- Connects the piston of a wastegate actuator to an adjustable rod end on the flap's lever.
- Datum: the underside of the piston stack, on the axis. Distances run down from it, at rest.
- Piston stack: two pressed sheets, 2.5 mm together, with 5.2 mm holes, to be held for good. Above them is a dish with a flat floor about 8 mm across. The fastening may stand 2 mm high in it.
- Bearing: 6.25 mm bore, centred 38.5 mm down; the rod slides 12 mm through it.
- Rod end: M6 x 1 female thread, 20 mm deep. Its mouth is nominally 106 mm down and must be adjustable by at least 3 mm each way, locked by a nut 5.2 mm high.
- Pull 450 N, push 300 N.
- Salt spray, 160 °C. 50,000 a year.

Riveting needs soft steel, and a stepped pin in these numbers is a cold-heading job, so I choose C10C wire. A 10 mm shoulder, 2 mm high, supports the stack. A 5 mm spigot passes through it and is riveted at assembly into a head 8 mm across and 2 mm high. At 450 N the spigot sees 450 / 19.6 = 23 MPa.

The shank is 6 mm, which suits the bearing and the thread. It is 118 mm long, so 12 mm of thread are engaged at the nominal setting. The thread is 23 mm long: 12 mm engaged, 5.2 mm under the lock nut and 5.8 mm left for shortening. Lengthening by 6 mm still leaves one diameter engaged. Even at rest the thread begins 95 mm down, so it never reaches the bearing.

The thread is rolled, and the rod is zinc plated before riveting.

The part in CadQuery (millimetres):

```python
"""Rod."""

import cadquery as cq

SHEET = 1  # the piston's sheet
CRISP = SHEET / 2
TIGHT = SHEET
THREAD = 6
POINT = 0.6
SEAT_T = 1.5
ROD_L = 118
SHOULDER_D = 10
SHOULDER_H = 2
SPIGOT_D = 5
RIVET_D = 8
RIVET_H = 2
GRIP = SEAT_T + SHEET  # seat and piston, riveted together
head_d = RIVET_D
head_h = RIVET_H
head_r = TIGHT

rod = (
    cq.Workplane("XY")
    .circle(THREAD / 2)
    .extrude(-ROD_L)
    .faces("<Z")
    .edges()
    .chamfer(POINT)
)

shoulder = cq.Workplane("XY").circle(SHOULDER_D / 2).extrude(-SHOULDER_H)
rod = (
    rod.union(shoulder)
    .edges("%CIRCLE")
    .filter(lambda e: abs(e.Center().z + SHOULDER_H) < 0.001)
    .fillet(CRISP)
)

spigot = cq.Workplane("XY").circle(SPIGOT_D / 2).extrude(GRIP)
head = cq.Workplane("XY", origin=(0, 0, GRIP)).circle(head_d / 2).extrude(head_h)
rod = rod.union(spigot).union(head).faces(">Z").edges().fillet(head_r)

result = rod
```
